- Hollow shaft of a direct-drive gimbal motor; it joins the rotor's cup to two bearings.
- Datum: the cup's inner floor, positive toward the bearings.
- Cup: an 8.0 mm bore through a floor 1.5 mm thick at its thinnest, and four M1.6 tapped holes on a 14 mm circle, at 45° to the cup's axes. Leads turn right behind the floor.
- Bearings: 8 mm bore, inner rings 9.3 mm outside. The first starts at 2.0 mm, the second ends at 13.3. Outside the inner ring, nothing may rise above 1.8 mm.
- Then a 0.6 mm wave washer (15 N) and an M7 x 0.5 nut, 3.5 mm long. The shaft must end below 17.6 mm.
- At yaw and roll, a slit PTFE liner, 5.22 mm outside, is pressed into the bore from the nut's end. Before that, the harness's plugs pass the bore lengthwise, the largest 3.9 x 1.25 mm end-on, with their leads.
- Load: up to 1.8 N m of bending at the first bearing, when a 5 g landing comes from the side; 0.1 N m of torque.
- 3,000 a year. Mass counts.

Bending sets the strength and the liner sets the bore. With a 7.98 mm journal and a 5.1 mm bore, the section modulus is 41.6 mm³, so 1.8 N m gives 43 MPa. 7075 aluminium carries that many times over at about a third of steel's weight. The shaft is turned from bar, finished in a collet and drilled in a jig.

A 1.4 mm pilot centres it in the cup and stays inside the 1.5 mm floor. The flange is 18.5 mm across and 1.6 mm thick, with countersunk holes so that no screw head reaches the bearing or the windings. A 9 mm shoulder rises to 2.0 mm and touches only the first bearing's inner ring.

Beyond the journal, a 0.9 mm relief lets the thread run out; the wall there is 0.6 mm and carries mainly the preload. The thread ends at 17.4 mm. The bore flares to 6.3 mm at the cup, where the leads turn.

CAD program (build123d, mm):

```python
"""Motor shaft."""

from math import cos, radians, sin
from build123d import *

M16_CLEAR = 1.8
M16_SUNK = 3.6
LEAD_IN = 0.3
PILOT_PLAY = 0.02
JOURNAL_PLAY = 0.02
SHAFT_D, SHAFT_BORE, SHAFT_END = 8, 5.1, 17.4  # a plug of the harness passes the bore lengthwise
SPIGOT_L, SHAFT_FLARE = 1.4, 0.6
FLANGE_D, FLANGE_T, FLANGE_PCD = 18.5, 1.6, 14
FLANGE_ANGLES = (45, 135, 225, 315)
SHOULDER_D = 9
BEARING_RIM = 0.8
BEARING_AT = 2
WEB_TOP = 12.5
WASHER_AT, WASHER_H = WEB_TOP + BEARING_RIM, 0.6
NUT_AT = WASHER_AT + WASHER_H
NUT_THREAD = 7
RELIEF_D = 6.3
RELIEF_W = 0.9


def polar(radius, angle):
    return radius * cos(radians(angle)), radius * sin(radians(angle))


def ring_of(radius, angles):
    return [polar(radius, a) for a in angles]


def at_z(z):
    return Plane.XY.offset(z)


def section(points):
    """A half section to revolve about z, from (diameter, z) points."""
    with BuildSketch(Plane.XZ) as sketch:
        with BuildLine():
            Polyline([(d / 2, z) for d, z in points], close=True)
        make_face()
    return sketch.sketch


pilot, journal = SHAFT_D - PILOT_PLAY, SHAFT_D - JOURNAL_PLAY
with BuildPart() as shaft:
    revolve(section([(SHAFT_BORE + 2 * SHAFT_FLARE, -SPIGOT_L), (pilot - 2 * LEAD_IN, -SPIGOT_L), (pilot, LEAD_IN - SPIGOT_L), (pilot, 0),
                     (FLANGE_D, 0), (FLANGE_D, FLANGE_T), (SHOULDER_D, FLANGE_T), (SHOULDER_D, BEARING_AT), (journal, BEARING_AT),
                     (journal, NUT_AT - LEAD_IN / 2), (journal - LEAD_IN, NUT_AT), (RELIEF_D, NUT_AT), (RELIEF_D, NUT_AT + RELIEF_W),
                     (NUT_THREAD, NUT_AT + RELIEF_W), (NUT_THREAD, SHAFT_END - LEAD_IN), (NUT_THREAD - 2 * LEAD_IN, SHAFT_END),
                     (SHAFT_BORE + 2 * LEAD_IN, SHAFT_END), (SHAFT_BORE, SHAFT_END - LEAD_IN), (SHAFT_BORE, SHAFT_FLARE - SPIGOT_L)]), Axis.Z)
    with Locations(at_z(FLANGE_T)), Locations(*ring_of(FLANGE_PCD / 2, FLANGE_ANGLES)):
        CounterSinkHole(M16_CLEAR / 2, M16_SUNK / 2, counter_sink_angle=90)

result = shaft.part
```
